The visible upper shell of a small folding quadcopter, silver, 200,000 a year, from moulds without side cores. Datum: centre of the four fold axes, ground z 0, tail +x, mm.

- Lower shell: rim z 12.65, nose x −40.3, half width 18.4 in front, 13.6 at the waist.
- Posts at (±24.4, ±23.8): tops 2.8 diameter, z 16.1; screw heads 2.7. Arm roots, 8.9 diameter, turn below z 15.5; two 0.55 leads rise from each and run inward.
- Power switch at (4.7, 0): top z 17.1, 1.6 N, stroke 0.25, worked by a finger from above.
- Barometer foam, 6 × 6, at (−1, 7.6), on a board with its top at z 14.6.
- Battery top z 12.5, 22.8 wide, to be kept down at the tail.
- Tail panels on a plane through (18, 0, 18.9), falling 4° aft. Pegs, 1.2: (9.5, ±14.8), (27, ±15.1), (32.2, 0), (18.5, ±12.9), (28.7, ±7.4). Lamp below x 28.6.
- Lens 6, lamps 3 at y ±8, z 12.7.
- Folded rotor blades reach in to y ±7.5; their lower edges lie at z 23.2 near y ±19 and about 24.5 at the tips.

ABS moulds well at a 1.0 mm wall and takes paint. The crown peaks at z 23.5 on the centre line and falls away beneath the blades; it is arched both ways for stiffness.

Four hollow lugs reach out over the arm roots. In each, a boss seats on its post at z 16.1, so the screw clamps shell to post and leaves the arm free below z 15.6. The room round the boss takes the leads.

The button is part of the shell: a 0.5 mm keyhole slot frees an 8.4 mm pad on a 6.1 mm tongue. The tongue's neck is thinned to 0.9 mm, which brings the push to an estimated 4 N. A pin under the pad ends 0.2 mm above the switch, so the switch isn't held down at rest. A sunk ring lets a finger find the pad.

A round socket grips the foam without glue. Two rails end 0.25 mm above the battery. Peg holes are 1.4 mm, and a 3 × 10 mm window lets the lamp's light through the deck.

The part in CadQuery (millimetres):

```python
"""Canopy."""

import math
import cadquery as cq

PIVOT_X, PIVOT_Y = 24.4, 23.8
OPEN = 51
SEAM = 12.7  # shells, arms and pods all part at this height
SEAM_GAP = 0.1  # the shells seat on the pivot posts, not on their rims
WALL = 1.0
INSIDE_R = 0.25
SHELL_DRAFT = 1.5
RIB_DRAFT = 0.6
SHUT_OFF = 3
NOSE_X = -40.3
FRONT = [(NOSE_X, 12.4, 5), (-32.6, 18.4, 5), (-10.1, 17.3, 0.5), (-8.7, 15.4, 0.5)]
HIP = (13.1, 19.7, 0.6)
SPINE = [*FRONT, (26.4, 8.8, 3.6)]
TAIL = [(-1.5, 12.3, 0), HIP, (33.6, 16.4, 3.8), (34.9, 0, 120)]
CROWN_R = 55  # the canopy's arch across
CROWN = [(-42, 19), (-31, 21.8), (-19, 23.1), (-6, 23.5), (6, 23.3), (17, 22.4), (28, 20.8)]  # its ridge: (x, z)
CROWN_EDGE, NOSE_BLEND = 0.35, 1.5  # the crown's edge is a crease along the sides, and rolls off round the nose
NOSE_NOTCH = (13.9, 1.2, 0.9)  # in the canopy's rim at each corner of the nose: (y, width, height)
DECK_X, DECK_Z, DECK_SLOPE = 18, 18.9, 4
DECK = cq.Plane(cq.Location((DECK_X, 0, DECK_Z), (0, DECK_SLOPE, 0)))
VENT_W, VENT_Z, VENTS = 0.8, 16.5, [(32.5, 7.1), (31.8, 8.95), (32.3, 10.8)]  # each slot's inner end: (x, y)
TRIM_PEGS = [(9.5, 14.8), (9.5, -14.8), (27, 15.1), (27, -15.1), (32.2, 0)]
INSET_PEGS = [(18.5, 12.9), (18.5, -12.9), (28.7, 7.4), (28.7, -7.4)]
PEG_HOLE = 1.4
TAIL_LIGHT_X, TAIL_LIGHT = 28.6, (3, 10)  # window in the deck, between the tail lamp below and the inset above
BUTTON_X, BUTTON_R, TONGUE_W, TONGUE_ROOT, SLOT_W = 6.7, 4.2, 6.1, 14.6, 0.5
RING_R, RING_GAP, RING_W, RING_DEPTH, TICK_L = 2.95, 50, 0.55, 0.2, 2.1  # the finger's ring on the pad
BUTTON_PIN_D, BUTTON_PIN_ROOT, BUTTON_GAP = 1.8, 22.7, 0.2
SWITCH_X, NECK_X, NECK_T = 4.7, 9.8, 0.9  # the pin stands ahead of the pad's centre and the neck is thinned: 4 N and 19 MPa at full stroke
LUG_R, LUG_CHAMFER = 4.8, 1.2
LUG_END_EDGE, LUG_WAIST_EDGE = 28.5, 39  # lean of its two straight edges
LUG_TOP, LUG_UNDER, LUG_ROOT_Y = 18.5, 15.6, 15.6
LUG_ROOF = 17.3  # the lug is hollow for the motor leads
JAMB = [(11.9, 16.5), (14.8, 16.5), (14.8, 19.7), (13.6, 19.5), (11.9, 17.3)]  # the pillar beside each front lug
JAMB_BEVEL = 0.9
SCREW_SEAT, COUNTERBORE_D, SCREW_HOLE = 17, 3.3, 1.7
POST_TOP = 16.1
POST_PLAY = 0.2
SPIGOT_D = 2.8
SLEEVE_R = 2.4
BOARD_Z, BOARD_T = 13.8, 0.8
BOARD_TOP = BOARD_Z + BOARD_T
SWITCH_H = 2.5
BAROMETER, FOAM_D, FOAM_T = (-1, 7.6), 6, 6
FOAM_GRIP, FOAM_SQUEEZE, FOAM_SOCKET_Z, FOAM_SOCKET_WALL = 0.3, 0.2, 18.2, 0.9
PACK_TOP = 12.5
PACK_PLAY = 0.25
RAIL_X, RAIL_Y = (19.2, 30.5), 10.3  # the canopy's rails over the pack
LENS_D = 6
LENS_PLAY = 0.1
LAMP_Y = 8
LAMP_D = 3
NOSE_HOLES = [(0, LENS_D), (-LAMP_Y, LAMP_D), (LAMP_Y, LAMP_D)]


def tan(degrees):
    return math.tan(math.radians(degrees))


def polar(radius, degrees):
    return cq.Vector(radius * math.cos(math.radians(degrees)), radius * math.sin(math.radians(degrees)), 0)


def plan(half, inset=0.0, z=0.0):
    """The face inside a half outline and its mirror image, moved in by inset, at height z."""
    corners = [(x, -y, r) for x, y, r in half if y] + half[::-1]
    points, spots = [cq.Vector(x, y, z) for x, y, _ in corners], []
    for k, (_, _, r) in enumerate(corners):
        a, b = (points[k] - points[k - 1]).normalized(), (points[(k + 1) % len(points)] - points[k]).normalized()
        inward = cq.Vector(0, 0, 1).cross(a + b) * (1 / (1 + a.dot(b)))
        spots.append((points[k] + inward * inset, r and max(r - math.copysign(1, a.cross(b).z) * inset, min(r, 0.6))))
    face = cq.Face.makeFromWires(cq.Wire.makePolygon([p for p, _ in spots], close=True))
    for p, r in spots:
        if r:
            corner = min(face.Vertices(), key=lambda v: (v.Center() - p).Length)
            face = face.fillet2D(r, [corner])
    return cq.Workplane(obj=face)


def rib(x, y, length, width, start, end, angle=0, draft=RIB_DRAFT):
    """A rib, or the steel of a notch, that thins from its root at z = start to length x width at z = end."""
    grow = 2 * abs(end - start) * tan(draft)
    return (
        cq.Workplane("XY", origin=(x, y, start))
        .transformed(rotate=(0, 0, angle))
        .rect(length + grow, width + grow)
        .workplane(offset=end - start)
        .rect(length, width)
        .loft(ruled=True)
    )


def pin(x, y, d, start, end):
    """A round boss or core pin that thins from its root at z = start to d at z = end."""
    height = abs(end - start)
    cone = cq.Solid.makeCone(
        d / 2 + height * tan(RIB_DRAFT), d / 2, height, cq.Vector(x, y, start), cq.Vector(0, 0, end - start)
    )
    return cq.Workplane(obj=cone)


def sides(shape):
    return shape.mirror("XZ", union=True)


def four(shape):
    return sides(shape).mirror("YZ", union=True)


def lug_plan(inset, z):
    """The rear right lug's outline, which runs on into the body."""
    pivot, r, root = cq.Vector(PIVOT_X, PIVOT_Y, 0), LUG_R - inset, LUG_ROOT_Y - inset
    a, b = pivot + polar(r, -LUG_END_EDGE), pivot + polar(r, 180 - LUG_WAIST_EDGE)
    return (
        cq.Workplane("XY", origin=(0, 0, z))
        .moveTo(a.x, a.y)
        .threePointArc(pivot + polar(r, OPEN), b)
        .lineTo(b.x - (b.y - root) * tan(LUG_WAIST_EDGE), root)
        .lineTo(a.x - (a.y - root) * tan(LUG_END_EDGE), root)
        .close()
        .val()
    )


def lug_body(*levels):
    """A lug lofted through (inset, z) levels."""
    return cq.Workplane(obj=cq.Solid.makeLoft([lug_plan(*level) for level in levels], True))


def jamb(low, high, bevel):
    """The pillar beside the front right lug; its top rises by bevel toward the wall."""
    return (
        cq.Workplane("XY", origin=(0, 0, low))
        .polyline(JAMB)
        .close()
        .extrude(high + bevel - low, taper=RIB_DRAFT)
        .faces(">Z")
        .edges()
        .sort(lambda e: e.Center().x)[:2]
        .chamfer(bevel)
        .mirror("YZ")
    )


def crown(drop=0.0):
    """All that lies under the canopy's arched top, lowered by drop."""
    half = 22
    sag = CROWN_R - math.sqrt(CROWN_R**2 - half**2)
    arches = [
        cq.Workplane("YZ", origin=(x, 0, 0))
        .moveTo(-half, z - drop - sag)
        .threePointArc((0, z - drop), (half, z - drop - sag))
        .lineTo(half, 0)
        .lineTo(-half, 0)
        .close()
        .val()
        for x, z in CROWN
    ]
    return cq.Workplane(obj=cq.Solid.makeLoft(arches))


def nose_blend():
    """A body that rounds the crown's edge at the nose; it runs on past the shoulders, where the blend fades out."""
    (x0, y0, r), (x1, y1, _) = FRONT[:2]
    flare = (y1 + 3 - y0) / (y1 - y0)
    outline = [(x0, y0, r), (x0 + (x1 - x0) * flare, y1 + 3, r), (CROWN[-1][0] - 0.5, y1 + 3, r)]
    return (
        plan(outline, -0.03, SEAM)
        .extrude(14, taper=SHELL_DRAFT)
        .intersect(crown(-0.03))
        .faces(">Z")
        .edges()
        .fillet(NOSE_BLEND)
        .union(
            cq.Workplane("XY", origin=(0, 0, SEAM)).box(2 * CROWN[-1][0], 2 * y1, 14, centered=(False, True, False))
        )
    )


def over_deck(drop=0.0):
    """The room above the deck, lowered by drop."""
    return cq.Workplane(DECK).workplane(offset=-drop).rect(120, 80).extrude(20)


def canopy_body(wall=0.0):
    """The canopy as one solid; with wall, the room under it."""
    low = SEAM + SEAM_GAP / 2 - 2 * bool(wall)
    inset = wall + (low - SEAM) * tan(SHELL_DRAFT)
    tail = plan(TAIL, inset, low).extrude(11, taper=SHELL_DRAFT).cut(over_deck(wall))
    body = (
        plan(SPINE, inset, low)
        .extrude(14, taper=SHELL_DRAFT)
        .intersect(crown(wall * 1.05))
        .faces(">Z")
        .edges()
        .fillet(INSIDE_R if wall else CROWN_EDGE)
    )
    if not wall:
        body = body.intersect(nose_blend())
    return body.union(tail)


def on_deck(x, y):
    """Where a point of the plan lies on the deck."""
    return DECK.toWorldCoords((x - DECK_X, y, 0)).toTuple()


body = canopy_body()
# the rear lugs end at the trim
trim = (
    plan(TAIL, 0.1, SEAM)
    .extrude(8)
    .intersect(over_deck())
    .cut(body)
    .cut(cq.Workplane("XY", origin=(0, 0, 20)).box(80, 30, 20))
)
canopy = (
    body.union(four(lug_body((0, LUG_UNDER), (0, LUG_TOP - LUG_CHAMFER), (LUG_CHAMFER, LUG_TOP))))
    .union(sides(jamb(SEAM + SEAM_GAP / 2, LUG_TOP - LUG_CHAMFER - 0.2, JAMB_BEVEL)))
    .cut(trim)
    .cut(canopy_body(WALL))
)

# hollow lugs, open to the room, each with a boss that seats on its post
boss = cq.Workplane("XY", origin=(PIVOT_X, PIVOT_Y, LUG_UNDER)).circle(SLEEVE_R).extrude(LUG_ROOF + 0.3 - LUG_UNDER)
spigot_r = (SPIGOT_D + POST_PLAY) / 2
socket = cq.Workplane(
    obj=cq.Solid.makeCone(spigot_r + 0.2, spigot_r, POST_TOP - LUG_UNDER, cq.Vector(PIVOT_X, PIVOT_Y, LUG_UNDER))
)
canopy = (
    canopy.cut(four(lug_body((WALL - 0.05, SEAM - 1), (WALL, LUG_ROOF - 0.5), (WALL + 0.5, LUG_ROOF))))
    .union(four(boss))
    .cut(four(socket))
    .copyWorkplane(cq.Workplane("XY", origin=(0, 0, LUG_TOP)))
    .rarray(2 * PIVOT_X, 2 * PIVOT_Y, 2, 2)
    .cboreHole(SCREW_HOLE, COUNTERBORE_D, LUG_TOP - SCREW_SEAT, 3)
)

# power button: keyhole slot with round ends, thinned neck, finger ring, pin
pad = cq.Workplane("XY", origin=(BUTTON_X, 0, LUG_TOP))
keyhole = (
    pad.circle(BUTTON_R + SLOT_W)
    .extrude(6)
    .union(
        pad.box(TONGUE_ROOT - SLOT_W / 2 - BUTTON_X, TONGUE_W + 2 * SLOT_W, 6, centered=(False, True, False))
    )
    .cut(pad.circle(BUTTON_R).extrude(6))
    .cut(pad.box(TONGUE_ROOT, TONGUE_W, 6, centered=(False, True, False)))
    .union(
        cq.Workplane("XY", origin=(0, 0, LUG_TOP))
        .pushPoints([(TONGUE_ROOT - SLOT_W / 2, s * (TONGUE_W + SLOT_W) / 2) for s in (-1, 1)])
        .circle(SLOT_W / 2)
        .extrude(6)
    )
)
neck = (
    cq.Workplane("XY", origin=(NECK_X, 0, LUG_TOP))
    .box(TONGUE_ROOT + WALL - NECK_X, TONGUE_W + SLOT_W, 6, centered=(False, True, False))
    .intersect(crown(NECK_T))
)
ring_end, inner, outer = 180 - RING_GAP, RING_R - RING_W / 2, RING_R + RING_W / 2
ring_start = polar(outer, -ring_end)
ring = (
    pad.moveTo(ring_start.x, ring_start.y)
    .threePointArc((outer, 0), polar(outer, ring_end))
    .threePointArc(polar(RING_R, ring_end) + polar(RING_W / 2, ring_end + 90), polar(inner, ring_end))
    .threePointArc((inner, 0), polar(inner, -ring_end))
    .threePointArc(polar(RING_R, -ring_end) + polar(RING_W / 2, -ring_end - 90), ring_start)
    .close()
    .extrude(6)
    .union(pad.center((TICK_L - RING_W) / 2 - RING_R, 0).slot2D(TICK_L, RING_W).extrude(6))
    .cut(crown(RING_DEPTH))
)
canopy = (
    canopy.cut(keyhole)
    .cut(neck)
    .cut(ring)
    .union(pin(SWITCH_X, 0, BUTTON_PIN_D, BUTTON_PIN_ROOT, BOARD_TOP + SWITCH_H + BUTTON_GAP))
)

# the foam's socket, with a rib across it for a seat
foam_socket = (
    pin(*BAROMETER, FOAM_D - FOAM_GRIP + 2 * FOAM_SOCKET_WALL, BUTTON_PIN_ROOT + 1, FOAM_SOCKET_Z)
    .copyWorkplane(cq.Workplane(cq.Plane((*BAROMETER, FOAM_SOCKET_Z), (1, 0, 0), (0, 0, -1))))
    .cskHole(FOAM_D - FOAM_GRIP, FOAM_D + 0.2, 60, FOAM_T)
    .union(rib(*BAROMETER, FOAM_D, FOAM_SOCKET_WALL, BUTTON_PIN_ROOT + 1, BOARD_TOP + FOAM_T - FOAM_SQUEEZE))
    .intersect(crown(WALL / 2))
)
canopy = canopy.union(foam_socket)

# rails over the battery, and the deck's holes
rails = sides(
    rib(sum(RAIL_X) / 2, RAIL_Y, RAIL_X[1] - RAIL_X[0], WALL, DECK_Z, PACK_TOP + PACK_PLAY)
).cut(over_deck(WALL / 2))
canopy = canopy.union(rails)
for x, y in TRIM_PEGS + INSET_PEGS:
    canopy = canopy.cut(cq.Workplane("XY", origin=on_deck(x, y)).cylinder(2 * WALL + 0.3, PEG_HOLE / 2))
canopy = canopy.cut(cq.Workplane("XY", origin=on_deck(TAIL_LIGHT_X, 0)).box(*TAIL_LIGHT, 3 * WALL))
vents = (
    cq.Workplane("XY", origin=(0, 0, VENT_Z))
    .pushPoints([(x + 3, s * y) for x, y in VENTS for s in (-1, 1)])
    .slot2D(6, VENT_W)
    .extrude(3)
)
canopy = canopy.cut(vents)

# the openings for lens and lamps, half in each shell
for y, d in NOSE_HOLES:
    canopy = canopy.cut(cq.Workplane("YZ", origin=(NOSE_X - 0.5, y, SEAM)).circle(d / 2 + LENS_PLAY).extrude(2.6))
notch_y, notch_w, notch_h = NOSE_NOTCH
canopy = canopy.cut(
    sides(rib(NOSE_X + 2.3, notch_y, 3.6, notch_w, SEAM - 0.5, SEAM + notch_h, angle=-35, draft=SHUT_OFF))
)

result = canopy
```
